A spraying drone's side arms each have a tube hanging down, and this piece at its foot holds two nozzles. Datum: the arm's axis; x along the arm, z up, in mm.

What it connects:
- The tube, 16 across, comes from above and ends at z = -188. An M3 bolt crosses it along y at z = -160. A hose tee hangs on the same bolt, its eye against the fork's side at y = 11.75.
- Two nozzles at x = ±95 screw in from below, G1/4, against faces at z = -243. Each seals with an 11 x 1.8 O-ring on an 11.4 neck, and must seal at any angle while it's aimed. A 14 mm collar, 1.7 high, backs the ring.
- G1/4 hose fittings screw in above the nozzles.

It works at 4.8 bar, in farm chemicals, and gets knocked by crops. We need 8,000 a year.

Glass-filled nylon, moulded, makes socket, arms and both nozzle seats in one piece. The arms slope down 17° from the socket. They are channels, 18 mm wide and 16 deep, open below: stiff against knocks, yet hardly over 3 mm thick anywhere along their length. Draft thins their side walls to 2.3 mm at the lower edge by the nozzles.

The socket holds the tube over 40 mm, from z = -148 to a floor at -188. The mould parts along the sloping roof.

Because the nozzle must seal at any angle, the O-ring works on its neck and not on an end face. The seat is 14.2 mm wide, which leaves 1.4 mm for a 1.8 mm ring: 22% squeeze. A 20° lead-in with rounded edges lets the ring enter uncut. At 4.8 bar the liquid pushes the nozzle down with 0.48 x 158 = 76 N, little for the thread.

One G1/4 thread runs from each O-ring seat up through the sleeve and serves nozzle and hose fitting. Threads and cross hole are cut after moulding.

The part in FreeCAD (millimetres):

```python
"""Nozzle fork."""

import math
import FreeCAD as App
import Part
from FreeCAD import Vector

DROP_TUBE_D = 16
DROP_TUBE_Z = (-28, -188)
DROP_SOCKET_D = 23
YFORK_TOP, YFORK_RIDGE, YFORK_SLOPE, YFORK_WIDTH, YFORK_DEPTH = -148, -183, 17, 18, 16
NOZZLE_X, NOZZLE_Z, NOZZLE_SLEEVE_D, NOZZLE_THREAD = 95, -243, 20, 13.16  # G1/4
NOZZLE_SEAL = 14.2
NOZZLE_SEAL_DEPTH = 4
SEAL_LEAD, SEAL_LEAD_ANGLE, SEAL_EDGE = 1.7, 20, 0.3  # ISO 3601-2 lead-in; the holder's collar keeps the ring behind it
DROP_BOLT_Z = -160
DRAFT = 1
SOCKET_ROUND = 1.5
SMALL_ROUND = 1


def cos(a):
    return math.cos(math.radians(a))


def tan(a):
    return math.tan(math.radians(a))


def rod(d, z0, z1, draft, at=(0, 0)):
    """A round solid along z, d across at z0, that narrows by its draft toward z1."""
    length = abs(z1 - z0)
    r0, r1 = d / 2, d / 2 - length * tan(draft)
    if z1 < z0:
        r0, r1 = r1, r0
    return Part.makeCone(r0, r1, length, Vector(*at, min(z0, z1)))


def pocket(d, z0, z1, draft, corner):
    """A rod whose edge at z0 is rounded: the core of a blind hole."""
    core = rod(d, z0, z1, draft)
    return core.makeFillet(corner, [e for e in core.Edges if abs(e.CenterOfMass.z - z0) < 0.01])


def outline(points):
    """A face in the XZ plane through the corners; a third number rounds its corner."""
    corners = [Vector(p[0], 0, p[1]) for p in points]
    ends, arcs = [], []
    for i, p in enumerate(points):
        corner = corners[i]
        if len(p) < 3:
            ends.append((corner, corner))
            continue
        r = p[2]
        back = (corners[i - 1] - corner).normalize()
        ahead = (corners[(i + 1) % len(corners)] - corner).normalize()
        half = back.getAngle(ahead) / 2
        start = corner + back * (r / math.tan(half))
        end = corner + ahead * (r / math.tan(half))
        middle = corner + (back + ahead).normalize() * (r / math.sin(half) - r)
        ends.append((start, end))
        arcs.append((i, Part.Arc(start, middle, end).toShape()))
    arcs = dict(arcs)
    edges = []
    for i in range(len(points)):
        if i in arcs:
            edges.append(arcs[i])
        edges.append(Part.LineSegment(ends[i][1], ends[(i + 1) % len(points)][0]).toShape())
    return Part.Face(Part.Wire(edges))


def under_roof(inset=0):
    """All that lies under the two slopes of the roof, set in by inset."""
    x, bottom = 200, -400
    ridge = YFORK_RIDGE - inset / cos(YFORK_SLOPE)
    eaves = ridge - x * tan(YFORK_SLOPE)
    points = [(-x, eaves), (0, ridge), (x, eaves), (x, bottom), (-x, bottom), (-x, eaves)]
    return Part.Face(Part.makePolygon([Vector(px, -50, pz) for px, pz in points])).extrude(Vector(0, 100, 0))


def between_sides(width, draft, x):
    """A bar from -x to x, width across at the ridge, that narrows downward by its draft."""
    low, high = -260, -140
    y0, y1 = [width / 2 + (z - YFORK_RIDGE) * tan(draft) for z in (low, high)]
    points = [(-y0, low), (y0, low), (y1, high), (-y1, high), (-y0, low)]
    return Part.Face(Part.makePolygon([Vector(-x, y, z) for y, z in points])).extrude(Vector(2 * x, 0, 0))


def middle_of(edge):
    return edge.valueAt((edge.FirstParameter + edge.LastParameter) / 2)


def inside_corners(shape, turn=10):
    """The edges at which two faces meet in a notch, and turn by more than so many degrees."""
    corners = []
    for edge in shape.Edges:
        faces = shape.ancestorsOfType(edge, Part.Face)
        if len(faces) != 2:
            continue
        point = middle_of(edge)
        a, b = [face.normalAt(*face.Surface.parameter(point)).normalize() for face in faces]
        if math.degrees(a.getAngle(b)) > turn and shape.isInside(point + (a - b).normalize() * 0.01, 1e-6, False):
            corners.append(edge)
    return sorted(corners, key=lambda edge: [round(v, 2) for v in middle_of(edge)])  # rounds that meet are blended in this order


YFORK_PAD = DROP_SOCKET_D / 2 + 0.25
NOZZLE_TOP = YFORK_RIDGE - NOZZLE_X * tan(YFORK_SLOPE)
FITTING_SEAT = NOZZLE_TOP + 4
SLEEVE_THREAD = FITTING_SEAT - NOZZLE_Z


def yfork_sleeves():
    """The hub and both nozzle sleeves, to be trimmed by the roof."""
    hub = rod(DROP_SOCKET_D + 1.3 + 2 * tan(0.6), YFORK_RIDGE + 1, YFORK_RIDGE - YFORK_DEPTH - 5, 0.6)
    return [hub, *[rod(NOZZLE_SLEEVE_D + 0.7, NOZZLE_TOP + 6, NOZZLE_Z, 0.6, (s * NOZZLE_X, 0)) for s in (-1, 1)]]


def socket_rounds(socket):
    """The rounds between the socket and the roof, as wide as the fork."""
    roof = under_roof()
    sides = between_sides(YFORK_WIDTH, 0.6, NOZZLE_X)
    rounds = []
    for x in (-50, 0):
        half = roof.fuse(socket).common(Part.makeBox(50, 80, 120, Vector(x, -40, -250))).removeSplitter()
        half = half.makeFillet(SOCKET_ROUND, inside_corners(half))
        rounds.append(half.common(sides).cut(socket).cut(roof))
    return rounds


def yfork_moulding():
    fork = between_sides(YFORK_WIDTH, 0.6, NOZZLE_X)
    slot = under_roof(3).common(between_sides(YFORK_WIDTH - 2 * 3.2, -0.6, NOZZLE_X + 5))
    fork = fork.cut(under_roof(YFORK_DEPTH)).cut(slot)
    fork = fork.multiFuse(yfork_sleeves()).removeSplitter()
    fork = fork.common(under_roof()).removeSplitter()
    channels = [e for e in inside_corners(fork) if abs(middle_of(e).y) < YFORK_WIDTH / 2 - 2.5 and e.Length > 5]
    fork = fork.makeFillet(SMALL_ROUND, channels)  # in the channels

    # seats of the hose fittings
    seats = [rod(NOZZLE_SLEEVE_D, NOZZLE_TOP - 4, FITTING_SEAT, 1, (s * NOZZLE_X, 0)) for s in (-1, 1)]
    fork = fork.multiFuse(seats).removeSplitter()

    socket = rod(DROP_SOCKET_D + 1, YFORK_RIDGE - 4, YFORK_TOP, 0.6)
    fork = fork.multiFuse([socket, *socket_rounds(socket)]).removeSplitter()
    fork = fork.cut(rod(DROP_TUBE_D + 0.9, YFORK_TOP, DROP_TUBE_Z[1], 0.5))
    fork = fork.cut(pocket(DROP_TUBE_D + 0.5, DROP_TUBE_Z[1] - 3, YFORK_RIDGE - YFORK_DEPTH - 5, -DRAFT, SOCKET_ROUND))

    seal, mouth = NOZZLE_SEAL / 2, NOZZLE_SEAL / 2 + SEAL_LEAD * tan(SEAL_LEAD_ANGLE)
    port = [(0, -1), (mouth + 1, -1), (mouth + 1, 0), (mouth, 0, SEAL_EDGE), (seal, SEAL_LEAD, SMALL_ROUND), (seal, NOZZLE_SEAL_DEPTH, SEAL_EDGE), (0, NOZZLE_SEAL_DEPTH)]
    core = outline(port).revolve(Vector(0, 0, 0), Vector(0, 0, 1), 360)
    for s in (-1, 1):
        fork = fork.cut(core.translated(Vector(s * NOZZLE_X, 0, NOZZLE_Z)))
    return fork


piece = yfork_moulding()
holes = [Part.makeCylinder(3.2 / 2, 2 * YFORK_PAD + 2, Vector(0, YFORK_PAD + 1, DROP_BOLT_Z), Vector(0, -1, 0)),
         *[Part.makeCylinder(NOZZLE_THREAD / 2, SLEEVE_THREAD + 2, Vector(s * NOZZLE_X, 0, NOZZLE_Z - 1)) for s in (-1, 1)]]
for hole in holes:
    piece = piece.cut(hole)

result = piece
Part.show(result)
```
